- Guides one end of an aluminium yoke in a hard-anodised 32 mm bore, and lifts a sealing belt back to the bore's top as the yoke passes.
- Datum: a shoulder on the yoke. From there a seat 24 mm across runs outward; 15 mm are free before a felt ring.
- The yoke's top is open along the seat, 14.4 mm wide, for the belt. Under the opening a piston's shank fills the yoke's 20 mm bore.
- The belt's underside is an arc of the bore, 11 mm wide. At the shoulder it hangs 2.2 mm low; at 15 mm it must be home. Beads on its ribs catch in the tube's slit from 0.5 mm below home, and draw it up the rest.
- Load: the thrust's offset presses each ring on the bore with about 150 N, upward or downward.
- Greased, up to 1,000 mm/s.
- Must not turn on the yoke. 2,400 a year.

A greased plastic ring on hard anodising keeps the yoke's metal off the bore. Acetal is moulded, because the ramp and the hooks would be awkward to turn.

The ring is 15 mm long and 31.75 mm across at its crown, which leaves 0.125 mm all round. Spread over 31.75 by 15 mm, 150 N downward is 0.3 MPa; upward, beside the ramp, it is 0.5 MPa. The drafted sides put it on the crown first, until that wears in.

The top has a ramp 12 mm wide. It starts 2.3 mm low at the shoulder and reaches full height after 12.5 mm, arched like the belt, so it lifts the belt evenly. Full height is still 0.125 mm under the bore's top, or 0.25 mm while the load presses the ring down; that is within the 0.5 mm from which the belt's beads draw it home.

Two hooks reach down into the yoke's opening. They are 14.2 mm apart over their outsides, 0.1 mm clear each side, and stop the ring from turning, which keeps the ramp under the belt. A flat on one side keeps the gate's mark off the bore.

The part in CadQuery (millimetres):

```python
"""Wear ring. Its top is a ramp, arched like the belt's underside, that lifts the belt until its beads catch; z runs outward from the yoke's shoulder."""

import math
import cadquery as cq

BORE = 32  # H11
YOKE_BORE = 20
YOKE_SEAT_D = 24
OPENING_W = 14.4
RING_L = 15
RING_D = 31.75
RING_CROWN = 13
RING_FLAT = 15.5
RING_DRAFT = 0.6
RING_RAMP_W, RING_RAMP_L, RING_RAMP_DROP = 12, 12.5, 2.3  # lays the belt back into the slit


def drafted_ring(height):
    """Two hooks reach into the yoke's opening and keep the ring from turning; a flat keeps the gate's mark off the bore."""
    outer, inner, foot = OPENING_W / 2 - 0.1, OPENING_W / 2 - 1.5, YOKE_BORE / 2 - 1
    lean = height * math.tan(math.radians(RING_DRAFT))
    r_out, r_in = RING_D / 2, YOKE_SEAT_D / 2 + 0.05
    ring = (
        cq.Workplane("XZ")
        .polyline([(r_in, 0), (r_out, 0), (r_out - lean, height), (r_in + lean, height)])
        .close()
        .revolve(360, (0, 0, 0), (0, 1, 0))
    )
    flat = (
        cq.Workplane("XZ")
        .polyline([(-RING_FLAT, 0), (-RING_FLAT + lean, height), (-RING_FLAT - 2, height), (-RING_FLAT - 2, 0)])
        .close()
        .extrude(BORE / 2, both=True)
    )
    hook_section = (
        cq.Sketch()
        .polygon([(inner, foot), (outer, foot), (outer, YOKE_SEAT_D / 2), (inner, YOKE_SEAT_D / 2), (inner, foot)])
        .vertices("<Y")
        .fillet(0.5)
        .reset()
    )
    hook = cq.Workplane("XY").placeSketch(hook_section).extrude(height, taper=RING_DRAFT)
    return ring.cut(flat).union(hook).union(hook.mirror("YZ"))


way = (
    cq.Workplane("XY")
    .center(0, (YOKE_BORE / 2 + 1 + BORE) / 2)
    .rect(RING_RAMP_W, BORE - YOKE_BORE / 2 - 1)
    .extrude(RING_CROWN, taper=RING_DRAFT)
)
ramp = (
    cq.Workplane(cq.Plane((0, 0, RING_RAMP_L), (1, 0, 0), (0, RING_RAMP_DROP, RING_RAMP_L)))
    .circle(RING_D / 2 * math.cos(math.atan2(RING_RAMP_DROP, RING_RAMP_L)))
    .extrude(3 * RING_L / 2, both=True)
)
way = way.cut(ramp)

outer, inner = drafted_ring(RING_L - RING_CROWN), drafted_ring(RING_CROWN).mirror("XY")
result = outer.union(inner).translate((0, 0, RING_CROWN)).cut(way)
```
